Two pins need a link between them: one on an air cylinder's rod, the other on the crank that flips a robot's tool plate. From the crank's pivot, with the plate upright, the rod's pin is at (14, 16) and the crank's pin at (22, -15). Both are parallel pins to ISO 2338, unhardened, 6 mm in diameter and fixed in their own parts. At each end the link runs in a slot 10.4 mm wide, and the rod's slot has its floor 8 mm from the pin. The 8 mm pivot pin crosses the crank's slot; the line between the two link pins never comes nearer to its axis than 15.7 mm. The cylinder pushes up to 500 N through the link. It swings to and fro twice in a 10 s cycle, with little chance of oiling. Order quantity is 200 a year.

The pins are fixed, so the link has to be the bearing. In phosphor bronze it can run directly on hard pins. Those now listed are soft and would wear, so hardened ones to ISO 8734, of the same diameter and lengths, must replace them before the link is fitted. Steel or aluminium would need two bushes, in eyes that are small already.

The pins' positions set the centres: the root of 8² + 31² is 32.0 mm. A thickness of 10 mm leaves 0.2 mm each side in the slots and spreads 500 N over 6 x 10 mm, about 8 MPa.

Both ends are round, 13 mm wide. That leaves 3.5 mm of metal beside each hole and 1.5 mm to the floor of the rod's slot. A straight bar is enough, since its edge stays more than 5 mm from the pivot pin.

The link is milled from bar, with both eyes reamed in the same set-up so that the pins stay parallel. The holes are 0.03 mm over the pins, and their mouths are chamfered.

The part in build123d (millimetres):

```python
"""Wrist link, drawn flat: the rod's pin is at the origin, x runs to the crank's pin and z along the pins.

PIVOT, CRANK and the heights ending in _Z are measured from the cylinder's axis and the foot of the robot's arm above it.
"""

import math
from build123d import *

UP = (0, 0, 1)
REAR = (0, 1, 0)
ROOT = (1, 0, 0)
BOTH = (-1, 1)
RUN = 0.03
LEAD_IN = 0.4
ADAPTER_T = 11
CYLINDER_L = 84
WRIST_STROKE = 40
FORK_Z = -ADAPTER_T - CYLINDER_L
PIVOT = (-14, -173)
CRANK_OFF = (22, -15)
LINK_T = 10
LINK_PIN = 6
CRANK = (PIVOT[0] + CRANK_OFF[0], PIVOT[1] + CRANK_OFF[1])
STROKE_SPARE = 1  # the tool plate lands on its stoppers this far before the piston meets a cover
ROD_Z = FORK_Z - 7 - WRIST_STROKE + STROKE_SPARE
CLEVIS_PIN_Z = ROD_Z - 16


def at(x, y, z, up=UP, along=None):
    """A place whose z points up and whose x points along."""
    return Location(Plane((x, y, z), x_dir=along or (REAR if abs(Vector(up).X) > 0.5 else ROOT), z_dir=up))


def drill(points, way, d, depth):
    """Holes into a face that looks that way."""
    with Locations(*[at(*p, way) for p in points]):
        Cylinder(d / 2, depth, align=(Align.CENTER, Align.CENTER, Align.MAX), mode=Mode.SUBTRACT)


def lead_in(points, way, d):
    with Locations(*[at(*p, way) for p in points]):
        Cone(d / 2 - LEAD_IN, d / 2 + LEAD_IN, 2 * LEAD_IN, align=(Align.CENTER, Align.CENTER, Align.MAX), mode=Mode.SUBTRACT)


length = math.dist((0, CLEVIS_PIN_Z), CRANK)
with BuildPart() as link:
    with BuildSketch():
        SlotCenterPoint((length / 2, 0), (length, 0), 13)
    extrude(amount=LINK_T / 2, both=True)
    drill([(x, 0, LINK_T / 2) for x in (0, length)], UP, LINK_PIN + RUN, LINK_T)
    for k in BOTH:
        lead_in([(x, 0, k * LINK_T / 2) for x in (0, length)], (0, 0, k), LINK_PIN)

result = link.part
```
